- Outer cover of a robot's operating head, about 1 m above the floor. Staff stand behind it and look down at its screen.
- Datum: top of the frame, at the head's middle; y to the rear, z up.
- Stands over a 2 mm floor plate, 212 mm wide, from y = -81 to 98. Two end plates close its sides by welding.
- Touch screen: glass 184 × 110 × 1.5 mm, bonded from outside; body behind it 165 × 100 × 6 mm. It faces the rear.
- Camera housing on top, at the middle: 67 mm across, with a 16 mm spigot and four screws on a 28 mm square, from below.
- Stop button on top: 16 mm thread, 23 mm cap, clear of the camera housing and pressed hard in an emergency.
- Inside: circuit board on 18 mm standoffs, loudspeaker 32 mm high at the front.
- Wiped daily with disinfectant.

A screen read from above should lean back, and one folded strip can give front, top and sloping rear together. The shell is 1.2 mm DC01, laser cut, folded twice, and powder coated after the end plates are welded in.

The rear face leans 27° from vertical. It is about 120 mm long, so the 110 mm glass lies wholly on the flat. Its window is 166 × 101 mm: the screen's body drops in with 0.5 mm to spare on each side, and the glass covers the edge by 9 mm at the sides and 4.5 mm above and below.

The top is 86 mm deep, enough for the 67 mm camera housing, and 111 mm above the frame. It has a 16.4 mm hole for the spigot and four 3.4 mm screw holes. The stop's 16.2 mm hole lies 71 mm to one side, well clear of the housing. The lower edges clear the floor plate by 0.6 mm before coating, so that they don't rub its paint. The ends are square to the sloping sheet, so their inner corners hang lower than the outer ones. With the outer corners at 0.6 mm, the inner ones would clear the plate by only 0.06 mm at the rear and 0.2 mm at the front; at the rear, two coats of powder, about 0.15 mm, would more than fill that. So the strip is cut shorter, by 0.61 mm at the rear and 0.42 mm at the front, which brings the inner corners up to 0.6 mm and leaves about 0.45 mm after coating.

CAD program (build123d, mm):

```python
"""Head shell."""

from build123d import *

SIDES = (-1, 1)


def corners(x, y, about=(0, 0)):
    """Four spots, x and y to each side of a middle."""
    return [(about[0] + sx * x, about[1] + sy * y) for sx in SIDES for sy in SIDES]


CLEAR = {3: 3.4, 4: 4.5, 5: 5.5, 6: 6.6}  # clearance holes
HEAD_HALF, HEAD_H, HEAD_FRONT, HEAD_REAR, HEAD_TOP = 106, 111, -81, 98, 43
HEAD_SHEET = 1.2
HEAD_FLOOR_T = 2
SCREEN_BODY = (165, 100, 6)
TURRET_SCREWS, TURRET_PILOT = corners(14, 14), 16
BUTTON_X = -71
BUTTON_HOLE = 16.2


def bent(points, t, radius=None):
    """Section of a bent sheet. The points run along one face, and the metal lies to their left."""
    radius = radius or t
    line = [Vector(*p) for p in points]
    ways = [(b - a).normalized() for a, b in zip(line, line[1:])]
    lefts = [Vector(-w.Y, w.X) for w in ways]
    mitres = [lefts[0], *((a + b) / (1 + a.dot(b)) for a, b in zip(lefts, lefts[1:])), lefts[-1]]
    other = [p + m * t for p, m in zip(line, mitres)]
    with BuildSketch() as section:
        Polygon(*line, *other[::-1], align=None)
        for k in range(1, len(line) - 1):
            outer, inner = (line[k], other[k]) if ways[k - 1].cross(ways[k]).Z > 0 else (other[k], line[k])
            fillet(section.vertices().sort_by_distance(inner)[0], radius)
            fillet(section.vertices().sort_by_distance(outer)[0], radius + t)
    return section.sketch


def fold(plane, points, t, start, end, radius=None):
    """Adds a bent sheet that runs from start to end along the plane's normal."""
    extrude(plane.offset(start) * bent(points, t, radius), amount=end - start, dir=plane.z_dir)


def holes(plane, spots, d, reach=1000):
    with BuildSketch(plane) as sketch:
        with Locations(*spots):
            Circle(d / 2)
    extrude(sketch.sketch, amount=reach, both=True, mode=Mode.SUBTRACT)


def cut_back(end, bend):
    """The strip's end, moved up its slope until the inner corner is as high as the outer one was."""
    way = (Vector(*bend) - Vector(*end)).normalized()
    cut = HEAD_SHEET * abs(way.X) / way.Y
    return end[0] + cut * way.X, end[1] + cut * way.Y


SIDE_VIEW = Plane.YZ  # y and z; its normal is +x
HEAD_RIM = HEAD_FLOOR_T + 0.6
HEAD_LINE = [(HEAD_REAR, HEAD_RIM), (HEAD_TOP, HEAD_H), (-HEAD_TOP, HEAD_H), (HEAD_FRONT, HEAD_RIM)]
STRIP_LINE = [cut_back(HEAD_LINE[0], HEAD_LINE[1]), *HEAD_LINE[1:3], cut_back(HEAD_LINE[3], HEAD_LINE[2])]  # its inner corners clear the floor plate
SCREEN_FACE = Plane((0, (HEAD_REAR + HEAD_TOP) / 2, (HEAD_RIM + HEAD_H) / 2), x_dir=(-1, 0, 0), z_dir=(0, HEAD_H - HEAD_RIM, HEAD_REAR - HEAD_TOP))

with BuildPart() as shell:
    fold(SIDE_VIEW, STRIP_LINE, HEAD_SHEET, -HEAD_HALF, HEAD_HALF, 2 * HEAD_SHEET)
    with BuildSketch(SCREEN_FACE):
        RectangleRounded(SCREEN_BODY[0] + 1, SCREEN_BODY[1] + 1, 1)
    extrude(amount=3, both=True, mode=Mode.SUBTRACT)
    holes(Plane.XY, [(0, 0)], TURRET_PILOT + 0.4)
    holes(Plane.XY, TURRET_SCREWS, CLEAR[3])
    holes(Plane.XY, [(BUTTON_X, 0)], BUTTON_HOLE)

result = shell.part
```
